- Hangs a spray nozzle below a drone's rotor and hides its hose.
- Datum: floor of the plastic socket that holds the upper end; depths are downward.
- Socket: bore 18.06 mm at the floor, 18.9 mm at its mouth, 46 mm down. The floor's corner is rounded to 1.25 mm. Adhesive fills the gap.
- Nozzle: clamps round an 18 mm tube, its shoulder 191 mm down. Its hose inlet, 15 mm in diameter, stands 20 mm up inside the tube.
- Hose: 8 mm, comes along the arm from the inboard side and must reach that inlet without a kink. It is threaded from below.
- Load: 20 N sideways at the spray tip, 265 mm down.
- Crop chemicals and wash water.
- Needed: 4,000 a year.

Clamp and socket both ask for 18 mm outside, and the nozzle's inlet for more than 15 mm inside. Tube of 18 x 1 mm in 6063-T6 gives both. It is sawn to 190 mm, and one slot and one drain hole are milled in it from the same side.

The upper end stops 1 mm short of the socket's floor, clear of its rounded corner. The lower end meets the nozzle's shoulder.

The slot faces inboard, where the hose arrives. It is 10 mm wide for the 8 mm hose, and 40 mm long so that the hose can enter on a slant and turn down gently. It begins 3 mm below the socket's mouth, which leaves the longest straight run to the inlet. Its ends are round, so no corner starts a crack.

The slot is also the weak place. Where it reaches its full width, the knock gives 20 N x 211 mm = 4.2 N m, and the slotted section has about 114 mm³. That makes 37 MPa, far below yield.

Spray and wash water get in by the slot, and the nozzle's shoulder shuts the lower end. Without a drain they could stand 102 mm deep inside, about 13 mL round the hose. So the rod has a drain hole of 3 mm, centred 16 mm above its lower end: the nozzle's clamp covers the lowest 14 mm. About 0.4 mL stays below the hole, in the 0.5 mm gap round the nozzle's inlet. The knock gives only 20 N x 90 mm = 1.8 N m at the hole, on a nearly whole section, so the slot stays the weak place.

CAD program (CadQuery, mm):

```python
"""Drop rod. z points up from the arm's axis, so the socket's floor is at z = -35; -x is inboard."""

import cadquery as cq

ROD_D = 18
ROD_WALL = 1
ROD_TOP = -36
ROD_END = -226
ROD_HOLE = -104
ROD_SLOT = 40
ROD_SLOT_W = 10
DRAIN_D = 3
DRAIN_Z = ROD_END + 16  # just above the nozzle's clamp, which covers the lowest 14


tube = (
    cq.Workplane("XY", origin=(0, 0, ROD_END))
    .circle(ROD_D / 2)
    .circle(ROD_D / 2 - ROD_WALL)
    .extrude(ROD_TOP - ROD_END)
)

openings = (
    cq.Workplane("YZ")
    .moveTo(0, ROD_HOLE)
    .slot2D(ROD_SLOT, ROD_SLOT_W, 90)  # the hose goes in here
    .moveTo(0, DRAIN_Z)
    .circle(DRAIN_D / 2)  # and water runs out here
    .extrude(-ROD_D)
)

result = tube.cut(openings)
```
